Please close off the steering gears of our truck, so that fingers from the rear door's openings and grit from the wheel can't reach them. Datum: steering axis and floor.

The ring gear is 294 mm across its tips, with its underside at 362 mm. Two 63 mm pinions mesh with it, 172.5 mm to either side; their shafts end at 360 mm. Below, the gearbox turns by 90 degrees each way. It has a round neck of 190 mm, and a wider lobe that sweeps at up to 350 mm high.

The fixed drive plate lies from 432 to 457 mm. Its rear edge is 155 mm behind the axis and has M6 threads 120 mm either side, at 444.5 mm. Side cheeks stand 240 mm from the axis, and end 103 mm behind it. The guard must come out rearward with the drive unit in place. We build 60 a year.

Only 10 mm is free between the sweeping lobe and the pinion shafts, so the floor of the guard has to be thin sheet. I use 2 mm DC01 with its top at 356 mm: 4 mm above the lobe, 4 mm below the shafts and 6 mm below the gear.

One bend turns the sheet up behind the gear to 456 mm, against the drive plate's rear edge. Two 6.6 mm holes there take the screws, which can be reached from behind.

A U-shaped slot, 200 mm wide and open at the front, lets the guard slide in round the gearbox's neck with 5 mm to spare. It is 472 mm wide, 4 mm clear of each cheek. Its floor ends 120 mm ahead of the axis, so the gear's front 27 mm and the slot's mouth stay open, away from the door.

Both sides of the floor are turned up as well, over their full length and within the 472 mm width, to 428 mm, 4 mm below the drive plate. The cheeks stop 52 mm short of the guard's back. Without these sides, that would leave a hole 52 mm long and 76 mm high at each end, 90 mm from a pinion's teeth, where fingers could reach in round the back.

The sides also hold the floor. If it hung from its rear bend alone, one degree of error there would move the front edge by 275 x tan 1° = 4.8 mm, more than the 4 mm above the lobe. So the sides are welded to the back with the floor held square to it within 0.4°, which moves that edge by 1.9 mm at most. A 4 mm notch at each rear corner parts the bends. From it, a slit must be cut 4 mm inward, across the end of the side's bend, or the floor's corner tears when the side is turned up; the model shows this slit closed.

On its own, the guard doesn't keep the grit out: the open front and the slot's mouth lie right over the tyre, which can throw grit up into the gear's teeth. A second 2 mm sheet must close them. It is a piece of the drive unit, and I ask that unit's designer for it; until it is fitted, this need isn't met. Its floor lies level with the guard's and 2 mm clear of it, and fills the slot's mouth to 5 mm from the neck. Its front turns up 155 mm ahead of the axis, 8 mm clear of the gear, and ends in an 18 mm lip turned forward. Two M6 screws hold the lip to the drive plate's underside before the drive unit goes in; the plate needs threads for them 150 mm either side of the axis and 165 mm ahead of it. The sheet stays there when the guard is drawn out rearward.

The model of the guard, in FreeCAD, without the drive unit's second sheet:

```python
"""Gear guard."""

import math
import FreeCAD as App
import Part
from FreeCAD import Vector

SIDES = (1, -1)  # right, left
CLEAR = {3: 3.4, 4: 4.5, 5: 5.5, 6: 6.6, 8: 9, 10: 11, 12: 13.5, 16: 17.5}
AFT = Vector(0, -1, 0)
CHEEK_X = 240
STEER_Y = -235
GEAR_W = 30
GEAR_Z = 362
SLEW_W = 28
SLEW_Z = GEAR_Z + GEAR_W
SPACER_T = 12
PLATE_T = 25
PLATE_REAR = -390
PLATE_Z = SLEW_Z + SLEW_W + SPACER_T
PLATE_TOP = PLATE_Z + PLATE_T
GEAR_GUARD_T, GEAR_GUARD_Z, GEAR_GUARD_SCREW_X = 2, GEAR_Z - 6, 120

XZ = App.Rotation(Vector(1, 0, 0), 90)  # u along x, v along z
YZ = App.Rotation(Vector(1, 1, 1), 120)  # u along y, v along z


def outline(*corners):
    """A flat face through corners (u, v), or (u, v, radius) where the corner is round."""
    points, ends = [Vector(c[0], c[1], 0) for c in corners], []
    for k, corner in enumerate(corners):
        p, radius = points[k], corner[2] if len(corner) > 2 else 0
        if not radius:
            ends.append((p,))
            continue
        a, b = (points[k - 1] - p).normalize(), (points[(k + 1) % len(points)] - p).normalize()
        half = math.acos(max(-1, min(1, a.dot(b)))) / 2
        reach = radius / math.tan(half)
        ends.append((p + a * reach, p + (a + b).normalize() * (radius / math.sin(half) - radius), p + b * reach))
    edges = []
    for here, following in zip(ends, ends[1:] + ends[:1]):
        if len(here) == 3:
            edges.append(Part.Arc(*here).toShape())
        if (here[-1] - following[0]).Length > 1e-6:
            edges.append(Part.LineSegment(here[-1], following[0]).toShape())
    return Part.Face(Part.Wire(edges))


def strip(t, *corners):
    """The section of bent sheet: one skin runs through the corners (u, v, inside radius), and the metal lies to its left."""
    points = [Vector(c[0], c[1], 0) for c in corners]
    normals = [Vector(0, 0, 1).cross(b - a).normalize() for a, b in zip(points, points[1:])]
    skin, other = [], []
    for k, p in enumerate(points):
        a, b = normals[max(k - 1, 0)], normals[min(k, len(normals) - 1)]
        q, r = p + (a + b) * (t / (1 + a.dot(b))), corners[k][2] if len(corners[k]) > 2 else 0
        radii = (0, 0) if not r else (r + t, r) if a.cross(b).z > 0 else (r, r + t)
        skin.append((p.x, p.y, radii[0]))
        other.append((q.x, q.y, radii[1]))
    return outline(*skin, *other[::-1])


GEAR_GUARD_SCREWS = [(s * GEAR_GUARD_SCREW_X, PLATE_Z + PLATE_T / 2) for s in SIDES]


def make_gear_guard():
    """Shuts the steering gears off from the rear door's openings and from below, but for its open front; it slides in round the gearbox's neck. Its sides are welded to its back. y = 0 lies 235 ahead of the steering axis, and z = 0 is the floor."""
    t, neck, half, low = GEAR_GUARD_T, 100, CHEEK_X - 4, GEAR_GUARD_Z
    front, corner, high = STEER_Y + 120, PLATE_REAR + 2 * t, PLATE_Z - 4

    # floor and sides
    section = strip(t, (half - t, high), (half - t, low, t), (t - half, low, t), (t - half, high))
    section.Placement = App.Placement(Vector(0, front, 0), XZ)
    guard = section.extrude(AFT * (front - PLATE_REAR))

    # parts the sides' bends from the back's
    notch = Part.makeBox(2 * CHEEK_X, corner - PLATE_REAR + t, 4 * t, Vector(-CHEEK_X, PLATE_REAR - t, low - 2 * t))
    guard = guard.cut(notch)

    # back
    section = strip(t, (corner, low), (PLATE_REAR, low, t), (PLATE_REAR, PLATE_TOP - 1))
    section.Placement = App.Placement(Vector(-half, 0, 0), YZ)
    guard = guard.fuse(section.extrude(Vector(2 * half, 0, 0))).removeSplitter()

    opening = outline((neck, STEER_Y - neck, neck - 5), (neck, 0), (-neck, 0), (-neck, STEER_Y - neck, neck - 5))
    opening.translate(Vector(0, 0, GEAR_GUARD_Z - t))
    guard = guard.cut(opening.extrude(Vector(0, 0, t)))

    for x, z in GEAR_GUARD_SCREWS:
        guard = guard.cut(Part.makeCylinder(CLEAR[6] / 2, t, Vector(x, PLATE_REAR, z), AFT))
    return guard.removeSplitter()


result = make_gear_guard()
Part.show(result)
```
